- Keeps water jets and paint mist (IP65) out of the motor room in a robot's shoulder, between an iron barrel and its cast cover.
- Joint outline, from the barrel's axis: a circle of R107 at (0, 0) and one of R61 at (45, −100), joined by a straight tangent on the +X side and a hollow of R58 on the −X side.
- Barrel rim: 8 mm wide. Cover rim: 4.5 mm wide, starting 0.5 mm inside the outline.
- Five M5 screws at (98, 0), (35, 91.5), (−98, 0), (−2, −122) and (62, −149). Round each, the barrel has a boss of R9 and the cover one of R12, and a Ø8.5 land on the cover's boss touches the barrel's.
- Elsewhere the faces stand 1 mm apart.
- The cover comes off for service.
- 300 a year.

The screws are up to 162 mm apart, so the seal must close under little pressure or the cover will bow between them. Closed-cell nitrile sponge does that. At 1.5 mm thick it is squeezed by a third in the fixed 1 mm gap.

The band runs from 1 to 8 mm inside the outline. It therefore covers the cover's rim from 1 mm inward, and stays on the barrel's rim. At each screw it widens into an ear of 8 mm radius with a 10 mm hole. The land passes through with 0.75 mm to spare all round, and 3 mm of sponge still surrounds the hole. The cover can shift 0.25 mm on its screws, whose holes are 5.5 mm, which leaves 0.5 mm for cutting the sponge and sticking it on. An 8.7 mm hole would give the land only 0.1 mm, less than the shift alone, and a land could then trap the hole's edge and not seat on the barrel.

The piece is cut flat from self-adhesive sheet. The adhesive holds it on the upright face while the cover is fitted.

The part in CadQuery (millimetres):

```python
"""Shoulder gasket."""

import math
import cadquery as cq


def polar(r, angle):
    return r * math.cos(math.radians(angle)), r * math.sin(math.radians(angle))


GASKET_T = 1.5
STOP_LAND = 1.5
CLEARANCE = {2: 2.4, 3: 3.4, 4: 4.5, 5: 5.5, 6: 6.6, 8: 9, 10: 11, 12: 14}

J2_R = 107
J2_ROOM_R = 99
LOBE_AT, LOBE_R, LOBE_BLEND = (45, -100), 61, 58


def meet(a, ra, b, rb):
    """The point ra from a and rb from b, to the left of the way from a to b."""
    d = math.dist(a, b)
    along = (ra ** 2 - rb ** 2 + d ** 2) / (2 * d)
    ux, uy, side = (b[0] - a[0]) / d, (b[1] - a[1]) / d, math.sqrt(ra ** 2 - along ** 2)
    return a[0] + along * ux - side * uy, a[1] + along * uy + side * ux


def outline(circles, inset=0):
    """The outline of arcs (x, y, r) and their common tangents, counterclockwise; a negative r is a hollow."""
    circles = [(x, y, r - inset) for x, y, r in circles]
    normals = []
    for (x0, y0, r0), (x1, y1, r1) in zip(circles, circles[1:] + circles[:1]):
        ratio = (r0 - r1) / math.hypot(x1 - x0, y1 - y0)
        normals.append(math.atan2(y1 - y0, x1 - x0) - math.acos(ratio if abs(ratio) < 1 - 1e-10 else round(ratio)))
    x, y, r = circles[0]
    wire = cq.Workplane("XY").moveTo(x + r * math.cos(normals[-1]), y + r * math.sin(normals[-1]))
    for k, (x, y, r) in enumerate(circles):
        a, b, (nx, ny, nr) = normals[k - 1], normals[k], circles[(k + 1) % len(circles)]
        sweep = (b - a) % math.tau if r > 0 else -((a - b) % math.tau)
        middle, end = [(x + r * math.cos(t), y + r * math.sin(t)) for t in (a + sweep / 2, b)]
        wire = wire.threePointArc(middle, end)
        onward = (nx + nr * math.cos(b), ny + nr * math.sin(b))
        if math.dist(onward, end) > 1e-3:
            wire = wire.lineTo(*onward)
    return wire.close()


LOBE = [(0, 0, J2_R), (*meet(LOBE_AT, LOBE_R + LOBE_BLEND, (0, 0), J2_R + LOBE_BLEND), -LOBE_BLEND), (*LOBE_AT, LOBE_R)]

land_r = CLEARANCE[5] / 2 + STOP_LAND
ear = 8

spots = [polar(98, a) for a in (0, 69, 180)] + [(-2, -122), (62, -149)]

outside = outline(LOBE, 1).extrude(GASKET_T)
ears = cq.Workplane("XY").pushPoints(spots).circle(ear).extrude(GASKET_T)
inside = outline(LOBE, J2_R - J2_ROOM_R).extrude(GASKET_T).cut(ears)

# The holes clear the cover's lands by 0.75 all round
holes = cq.Workplane("XY").pushPoints(spots).circle(land_r + 0.75).extrude(GASKET_T)

result = outside.cut(inside).cut(holes)
```
